- A small table that carries a laser scanner and is tilted until the scan plane is level. One per carrier, 200 a year, dry and indoors.
- Datum: the scanner's middle, y to the rear.
- Scanner: 60 x 60 mm base, 0.25 kg, with M3 threads in its underside at (±22, ±22). Its whole base should be supported.
- The table rides on three upright M4 studs, of 0.7 mm pitch, at (0, -40), (42, 28) and (-42, 28). A rubber ring of 12 mm outside diameter pushes up under it at each stud, and a nut 7 mm across flats holds it down.
- The rings must bear fully on the table.
- It must not bend visibly as the nuts are turned.

Three studs define a plane without rocking, so the table is a flat plate that joins three points and fills out under the scanner. It is laser-cut from 3 mm 5052 and tumbled to take off the burrs. The load is a quarter of a kilogram, so 3 mm is ample, and the bare aluminium needs no coat that could lift a corner of the scanner.

The outline spans 102 x 85 mm. It narrows toward the single front stud, but still reaches the scanner's front corners at (±30, -30). Its edges lie 8 mm from the front stud's centre and 9 mm from the others, so the 12 mm rings bear fully.

The 4.5 mm stud holes leave room for the plate to tilt. Over the 68 mm between the front stud and the rear pair, one turn of both rear nuts tilts the table by 0.6 degrees. The scanner's screws pass through 3.4 mm holes.

The model, in OpenSCAD:

```openscad
// Lidar plate.

$fn = 96;

SIDES = [1, -1];
// clearance holes, ISO 273 medium
CLEAR_M3 = 3.4;
CLEAR_M4 = 4.5;

// The four corners of a pattern, a and b from its middle.
function corners(a, b) = [for (i = SIDES, j = SIDES) [i * a, j * b]];

plate = 3;
lidar_screws = corners(22, 22);
level_studs = [[0, -40], [42, 28], [-42, 28]];

// A closed convex outline, its corners rounded to r.
module outline(points, r) {
    offset(r = r) offset(delta = -r) polygon(points);
}

// Round holes.
module holes(points, d) {
    for (p = points) translate(p) circle(d = d);
}

linear_extrude(height = plate, center = true)
    difference() {
        outline([[51, 37], [51, 16], [32, -30], [9, -48], [-9, -48], [-32, -30], [-51, 16], [-51, 37]], r = 5);
        holes(level_studs, CLEAR_M4);
        holes(lidar_screws, CLEAR_M3);
    }
```
